- Gloss black roof skin of a sensor tower, between the windscreen-like face, two doors and a rear cap. 200 a year.
- Datum: x forward from the rear axle, y = 0 the middle, z up from the road. The outer surface is given by the styling data.
- Front: the face's upper edge, at z = 1,199 in the middle, dropping 26 mm toward y = ±305.
- Sides: the doors' upper edges. Rear: the cap's edge at x = 612, sweeping forward to x = 684 at y = ±385.
- Ledges to rest on lie 3.15 mm under the outer surface along the doors; sealing tape bridges the front and rear seams.
- It is lowered over a fitted lidar, 100 mm across, at x = 752. A camera lead of 5 mm passes at x = 1,053.
- Pedestal and camera housing sit on top. Sun, rain, −20 to 45 °C.

The shape is a large, gently curved shell, and 200 a year would not justify a closed mould. It is vacuum formed from gloss black ASA over a male tool and then routed to its outline. The 3 mm wall leaves 0.15 mm above the ledges for adhesive.

The top is nearly level, while the front slopes down steeply. The part therefore leaves its tool at 68° above level, leaning forward between the two, so that both areas release without dragging.

The edges keep a seam, so the plastic can grow without pushing on its neighbours. On the underside it is about 3 mm along the doors, seen from the side, and 5 mm at the middle of the cap, widening to about 15 mm near y = ±285. Along the doors it opens to about 10 mm at the outer surface, because the roof is routed along its pull and the doors from the side.

The tape underneath closes the front seam and most of the rear one. As drawn, the rear tape ends near y = ±340, about 17 mm short of the ledges on each side, and leaves a slot some 8 mm wide that lets rain in. The tape's designer is therefore asked to run both ends on to the ledges, about 17 mm further along the middle of the seam, and to cut them to the ledges' slant, so that they butt over the tape's whole width. The roof keeps its outline, and is bonded only over the longer tape.

Two holes are routed along the same pull direction. One is 104 mm across and passes the 100 mm lidar when the roof is lowered. The other, 26 mm, lets the camera's lead through. Both end up covered by the parts bonded on top, so their edges need no finish.

The part in build123d (millimetres):

```python
"""Black roof, drawn along its pull from the brief's origin: z is the pull, 68 degrees above level and leaning forward; x is the brief's y; y runs rearward and up."""

import math
from bisect import bisect
from functools import cache
from itertools import accumulate
from build123d import *

HALF_W = 460
DECK_Z = 427
SKIN = 3
SEAM = 2
CAB_BACK = 380
CAB_ROWS = [(1352, 40, 40, 300, 3.5), (1392, 165, 165, 310, 3.5), (1446, 342, 342, 350, 3.4), (1472, 415, 415, 375, 3.3), (1477, 442, 442, 380, 3.3),
            (1458, 475, 475, 365, 3.3), (1412, 513, 513, 335, 3.2), (1356, 575, 575, 310, 3.1), (1331, 635, 635, 300, 3), (1312, 720, 712, 300, 3),
            (1243, 894, 830, 300, 3), (1166, 1088, 925, 290, 3), (1112, 1215, 990, 270, 3), (1042, 1290, 1030, 240, 3), (962, 1341, 1065, 210, 3),
            (863, 1380, 1100, 185, 3), (645, 1421, 1160, 140, 3), (545, 1440, 1200, 120, 3.1), (470, 1444, 1235, 115, 3.1), (400, 1444, 1260, 112, 3.1)]
WAIST_Z, SHOULDER_Z, TUMBLEHOME = 560, 1355, 58
PILLAR_TURN, PILLAR_TURN_X, PILLAR_TURN_W = 20, 670, 100  # the pillar turns in at its rear edge
ROOF_PULL = 68
BROW_Z, BROW = 1200, [(70, 0), (160, 2), (230, 8), (280, 18), (305, 26)]  # the front seam: its height in the middle, then y and the drop there
FACE_EDGE = [(1291, 628), (1245, 700, 400), (1015, 1265, 150), (690, SHOULDER_Z)]
MAST_X = 752
LIDAR_D = 100
POD_CAMERA = (1098, 1326)
X, Y, Z = Vector(1, 0, 0), Vector(0, 1, 0), Vector(0, 0, 1)


def outline(corners):
    """A flat face through corners (x, y) or (x, y, radius)."""
    points, runs = [Vector(c[0], c[1]) for c in corners], []
    for k, (corner, p) in enumerate(zip(corners, points)):
        if len(corner) < 3:
            runs.append([p])
            continue
        a, b = (points[k - 1] - p).normalized(), (points[(k + 1) % len(points)] - p).normalized()
        half = math.acos(a.dot(b)) / 2
        leg = corner[2] / math.tan(half)
        runs.append([p + a * leg, p + (a + b).normalized() * (corner[2] / math.sin(half) - corner[2]), p + b * leg])
    edges = []
    for run, following in zip(runs, runs[1:] + runs[:1]):
        if len(run) == 3:
            edges.append(Edge.make_three_point_arc(*run))
        if (following[0] - run[-1]).length > 1e-6:
            edges.append(Edge.make_line(run[-1], following[0]))
    face = Face(Wire(edges))
    return face if face.normal_at().Z > 0 else -face


def disc(x, y, r):
    return Face(Wire.make_circle(r, Plane((x, y, 0))))


def pad(face, start, end, plane=Plane.XY, mode=Mode.ADD):
    """Extrudes a sketch face between two heights over a plane."""
    extrude(plane.offset(start) * face, end - start, dir=plane.z_dir, mode=mode)


def smooth_rows(rows, count):
    """Rows at even steps along the centre line, on curves that don't overshoot."""
    steps = [math.dist(a[:2], b[:2]) for a, b in zip(rows, rows[1:])]
    rates = [[(v - u) / h for u, v in zip(a, b)] for a, b, h in zip(rows, rows[1:], steps)]
    slopes = [rates[0], *([2 * p * q / (p + q) if p * q > 0 else 0 for p, q in zip(a, b)] for a, b in zip(rates, rates[1:])), rates[-1]]
    starts, out = [0, *accumulate(steps)], []
    for i in range(count):
        s = starts[-1] * i / (count - 1)
        k = min(bisect(starts, s) - 1, len(steps) - 1)
        t, h = (s - starts[k]) / steps[k], steps[k]
        out.append([(1 + 2 * t) * (1 - t) ** 2 * a + t * (1 - t) ** 2 * h * p + t * t * (3 - 2 * t) * b + t * t * (t - 1) * h * q
                    for a, b, p, q in zip(rows[k], rows[k + 1], slopes[k], slopes[k + 1])])
    return out


def half_width(x, z):
    """The cab's flank: upright to the waist, leaning in above it, and turning in along the pillar's rear edge."""
    rise = max(z - WAIST_Z, 0) / (SHOULDER_Z - WAIST_Z)
    fade = min(max((z - DECK_Z - 80) / 160, 0), 1)
    turn = max(PILLAR_TURN_X - 110 * rise - x, 0) / PILLAR_TURN_W
    return HALF_W - TUMBLEHOME * rise ** 2 - PILLAR_TURN * fade ** 2 * (3 - 2 * fade) * turn ** 2 / (1 + turn ** 2 / 4)


@cache
def cab_net(sections=50, across=18):
    """Points of the outer surface: a row for each section, from the right rear round the front to the left rear."""
    net = []
    for x1, z1, z_back, depth, full in smooth_rows(CAB_ROWS, sections):
        length = math.hypot(x1 - CAB_BACK, z1 - z_back)
        turns = [k * math.pi / 400 for k in range(201)]
        spots = [(depth * (1 - abs(math.cos(t)) ** (2 / full)), math.sin(t) ** (2 / full)) for t in turns] + [(depth + (length - depth) * k / 100, 1) for k in range(1, 101)]
        fine = []
        for s, share in spots:
            x, z = x1 + (CAB_BACK - x1) * s / length, z1 + (z_back - z1) * s / length
            fine.append((x, share * half_width(x, z), z))
        run = [0, *accumulate(math.dist(a, b) for a, b in zip(fine, fine[1:]))]
        half = []
        for k in range(across + 1):
            s = run[-1] * k / across
            i = min(bisect(run, s) - 1, len(fine) - 2)
            half.append(Vector(fine[i]) + (Vector(fine[i + 1]) - Vector(fine[i])) * ((s - run[i]) / (run[i + 1] - run[i])))
        net.append([Vector(p.X, -p.Y, p.Z) for p in half[:0:-1]] + half)
    return net


@cache
def cab(depth=0.0):
    """The cab as a solid, so far inside its outer surface."""
    net, wires = cab_net(), []
    for k, row in enumerate(net):
        below, above, points = net[max(k - 1, 0)], net[min(k + 1, len(net) - 1)], []
        flat = (row[len(row) // 2] - row[0]).cross(Y).normalized()
        for i, p in enumerate(row):
            out = (row[min(i + 1, len(row) - 1)] - row[max(i - 1, 0)]).cross(above[i] - below[i]).normalized()
            if k in (0, len(net) - 1):
                out -= flat * out.dot(flat)
            points.append(p - out * depth)
        wires.append(Wire([Edge.make_spline(points, parameters=list(range(len(points)))), Edge.make_line(points[-1], points[0])]))
    return Solid.make_loft(wires)


@cache
def on_cab(x, z, depth=0.0):
    """The point of the right flank at x, z and its outward normal."""
    point, normal = min(cab(depth).find_intersection_points(Axis((x, -2 * HALF_W, z), Y)), key=lambda hit: hit[0].Y)
    return point, normal if normal.Y < 0 else -normal


def pull_view(angle):
    """Looking along a pull that rises by this angle: x is across, y runs up the front."""
    return Plane((0, 0, 0), x_dir=Y, z_dir=(math.cos(math.radians(angle)), 0, math.sin(math.radians(angle))))


ROOF_VIEW = pull_view(ROOF_PULL)


def cab_in(view, depth):
    return cab(depth).moved(view.location.inverse())


def on_front(y, z, depth=0.0):
    """The point of the cab's front at y, z and its outward normal."""
    point, normal = max(cab(depth).find_intersection_points(Axis((1600, y, z), -X)), key=lambda hit: hit[0].X)
    return point, normal if normal.X > 0 else -normal


def under_roof(x, y):
    return max((hit for hit, _ in cab(SKIN).find_intersection_points(Axis((x, y, 1600), -Z))), key=lambda p: p.Z)


def door_edge(low, high):
    """Points under the skin, 2 mm outside the nominal line of the door's front and upper edge, between two heights. The door is trimmed 1 mm inside that line."""
    edge = outline([(600, 628), *FACE_EDGE, (600, SHOULDER_Z)]).outer_wire().offset_2d(SEAM)
    return [on_cab(p.X, p.Y, SKIN)[0] for p in sorted((edge.position_at(k / 70) for k in range(70)), key=lambda p: p.Y) if p.X > 705 and low < p.Y < high]


def mirrored_outline(view, points):
    right = [view.to_local_coords(p) for p in points]
    return outline([(p.X, p.Y) for p in right] + [(-p.X, p.Y) for p in right[::-1]])


@cache
def roof_trim():
    """The black roof seen along its pull, with openings under the pedestal and the pod."""
    brow = [on_front(-y, BROW_Z - drop + 0.5, SKIN)[0] for y, drop in BROW]
    back = [under_roof(x, -y) for x, y in ((676, 368), (640, 316), (622, 255), (617, 190), (617, 70))]
    mast, pod = (ROOF_VIEW.to_local_coords(under_roof(x, 0)).Y for x in (MAST_X, POD_CAMERA[0] - 45))
    return mirrored_outline(ROOF_VIEW, brow + door_edge(BROW_Z - BROW[-1][1] + 22, 1400) + back) - disc(0, mast, LIDAR_D / 2 + 2) - disc(0, pod, 13)


with BuildPart() as roof:
    pad(roof_trim(), 1400, 1800)
    add(cab_in(ROOF_VIEW, 0), mode=Mode.INTERSECT)
    add(cab_in(ROOF_VIEW, SKIN), mode=Mode.SUBTRACT)

result = roof.part
```
